Behind the front skin of a delivery robot, a bracket holds lights, sensors and a stop button. It needs a seat, and so does the resistor that takes the motors' braking energy.

Positions are from the robot's centre, with the front towards −y.

- Support: two 16 mm posts at x ±38, y −160, tapped M6.
- Bracket: a level 2 mm foot on top, with 4.5 mm holes at x ±22 and ±66, y −187. Its upright wall has its inner face at y −198.
- Resistor: on top, body 50 × 16 mm, with M3 ears at (−20, −171) and (20, −149). A full stop gives it about 31 J.
- Swinging caster mounts come in to x ±103.
- A push of 100 N on the stop button acts rearward, 48 mm above the top face.
- Make 1,500 a year.

Posts, bracket and resistor all have level seats, so a flat laser-cut plate does it, with no fold. I take 5 mm mild steel because it can be tapped directly: the M4 bracket screws and M3 resistor screws get a full thread with no loose nuts underneath.

The button's push bends the plate by 100 × 48 = 4.8 N m. Just ahead of the posts the plate is about 159 mm wide, which gives roughly 7 MPa. The steel is also a heat sink: at 0.32 kg, one stop's 31 J warms it by about 0.2 K.

The front edge is 172 mm wide, enough for the outer bracket screws, and stays 17 mm clear of the caster mounts. Behind them the sides taper to 104 mm, since only the posts and the resistor need support there. Corners are rounded to 8 mm, and the plate is powder coated.

The part in build123d (millimetres):

```python
"""Front plate."""

from build123d import *

SIDES = (-1, 1)
CUT = Mode.SUBTRACT
CLEAR = {3: 3.4, 4: 4.5, 5: 5.5, 6: 6.6}  # ISO 273, medium
CASTER_PLATE_T = 5
RESISTOR_Y = -160
RESISTOR_HOLES = [(-20, -11), (20, 11)]


def mirrored(*points):
    """The points and their images across x = 0."""
    return [(side * x, y) for x, y in points for side in SIDES]


FRONT_POSTS = mirrored((38, -160))
RESISTOR_SCREWS = [(x, RESISTOR_Y + y) for x, y in RESISTOR_HOLES]
END_SCREWS = mirrored((22, 187), (66, 187))


def discs(points, d):
    with BuildSketch() as s:
        with Locations(*points):
            Circle(d / 2)
    return s.sketch


def outline(points, r=0):
    turn = sum(a[0] * b[1] - a[1] * b[0] for a, b in zip(points, [*points[1:], points[0]]))
    with BuildSketch() as s:
        Polygon(*(points if turn > 0 else points[::-1]), align=None)
        if r:
            fillet(s.vertices(), r)
    return s.sketch


def symmetric(half):
    """An outline's points from those of its right half."""
    return [*half, *[(-x, y) for x, y in reversed(half)]]


def pad(plane, sketch, amount, mode=Mode.ADD):
    extrude(plane * sketch, amount, dir=plane.z_dir, mode=mode)


def holes(plane, points, d, depth):
    pad(plane, discs(points, d), depth, CUT)


t = CASTER_PLATE_T
with BuildPart() as p:
    extrude(outline(symmetric([(86, -197), (86, -174), (52, -142)]), 8), t)
    holes(Plane.XY, FRONT_POSTS, CLEAR[6], t)
    holes(Plane.XY, [(x, -y) for x, y in END_SCREWS], 4, t)
    holes(Plane.XY, RESISTOR_SCREWS, 3, t)

result = p.part
```
